The carriage of a writing cart's cross slide is pulled by an open toothed belt, 9 mm wide with 3 mm pitch, and this plate holds both belt ends. From the middle of the belt, its supports are two posts, 10 mm to either side and 24 mm below, each with an M4 screw through it. A fixed rail lies 5.4 mm behind the belt's toothed face and must never be touched. A cover plate presses the belt on from the front with four M3 screws. The motor can pull with 125 N. Sand dust is everywhere, and the belt has to be changed from the front. One plate a year.

The rail leaves only 5.4 mm, so the plate must be thin yet hold threads. I use 3 mm stainless steel, which leaves 2.4 mm to the rail, gives M3 screws six turns and needs no coating in the grooves.

Ten milled grooves at 3 mm pitch take five teeth of each belt end. At 125 N each tooth carries 25 N, about 1.4 MPa across a root 2 mm wide. The grooves are 1.2 mm deep and leave 1.8 mm of metal behind them.

The four M3 threads stand 8 mm above and below the belt's middle, 2 mm clear of its edges, so the cover clamps evenly. The plate is 32 mm wide and 44 mm high, just enough to reach down to the two 4.5 mm holes for the posts. The outline is laser cut; grooves and threads follow.

The part in CadQuery (millimetres):

```python
"""Belt clamp. Stands in front of the rail, where its grooves take five teeth of each end of the belt"""

import cadquery as cq

HTD3 = 3
RAIL_Z = 213
BELT_Z = RAIL_Z - 10
SLIDE_BELT_W = 9
UNDER_Z = 179
UNDER_SCREWS = (-10, 10)
BELT_SCREWS = [(x, z) for x in (-9, 9) for z in (-8, 8)]
GRIPPER_T = 3
GRIPPER_H = 26
GRIPPER_TEETH, TOOTH_W, TOOTH_DEEP = 10, 2, 1.2
CLEAR = {3: 3.4, 4: 4.5, 5: 5.5, 6: 6.6, 8: 9, 10: 11}

GRIPPER_W = GRIPPER_TEETH * HTD3 + 2


def belt_clamp_flat():
    """Its origin is on the belt's middle; its y runs down to the two posts."""
    high, low = -GRIPPER_H / 2, BELT_Z - UNDER_Z + 7
    return cq.Workplane("XY").center(0, (high + low) / 2).rect(GRIPPER_W, low - high)


GRIPPER_GROOVES = [(k - (GRIPPER_TEETH - 1) / 2) * HTD3 for k in range(GRIPPER_TEETH)]

grooves = (
    cq.Workplane("XY")
    .pushPoints([(x, 0) for x in GRIPPER_GROOVES])
    .slot2D(SLIDE_BELT_W + TOOTH_W, TOOTH_W, 90)
    .extrude(TOOTH_DEEP)
    .faces(">Z")
    .edges()
    .fillet(0.48 * TOOTH_W)
)

result = (
    belt_clamp_flat()
    .extrude(GRIPPER_T)
    .edges("|Z")
    .fillet(3)
    .cut(grooves)
    .faces(">Z")
    .workplane(origin=(0, 0, 0))
    .pushPoints(BELT_SCREWS)
    .hole(3)
    .pushPoints([(x, BELT_Z - UNDER_Z) for x in UNDER_SCREWS])
    .hole(CLEAR[4])
)
```
